Between the rim of a glass bottle and the flange of a pump housing, a seal must hold serum and cosmetic oil for two years at 5 to 40 °C, with 0.25 bar more inside than outside. Taking the glass rim as datum, its flat land runs from 10.65 to 14.7 mm in diameter, the 15.8 mm flange stops 0.85 mm above it when the closure is tight, and the closure's bore around them is 16.2 mm. The housing's body passes through the middle at 9.0 mm diameter, and the seal must stay on it when the pump is unscrewed for refilling; 2,000,000 are needed a year.

Oil rules out natural rubber, so the ring is nitrile. A flat ring suits a flat land, and can be cut from strip with hole and outline in one stroke of a die.

At 1 mm thick it is squeezed by 0.15 mm, or 15%, in the 0.85 mm gap. That lets it follow the unevenness of blown glass and keeps the closure's thread loaded.

The 8.7 mm hole is about 0.3 mm smaller than the housing, so the ring grips it and comes away with the pump. The outside matches the flange at 15.8 mm. This covers the whole land and clears the closure's bore by nearly 0.2 mm a side. The web is 3.55 mm wide, stiff enough to handle and push into place.

The part in CadQuery (millimetres):

```python
"""Gasket."""

import cadquery as cq

GASKET_T = 1
GASKET_HOLE = 8.7
FLANGE_D = 15.8

gasket = (
    cq.Workplane("XY")
    .circle(FLANGE_D / 2)
    .circle(GASKET_HOLE / 2)
    .extrude(GASKET_T)
)

result = gasket
```
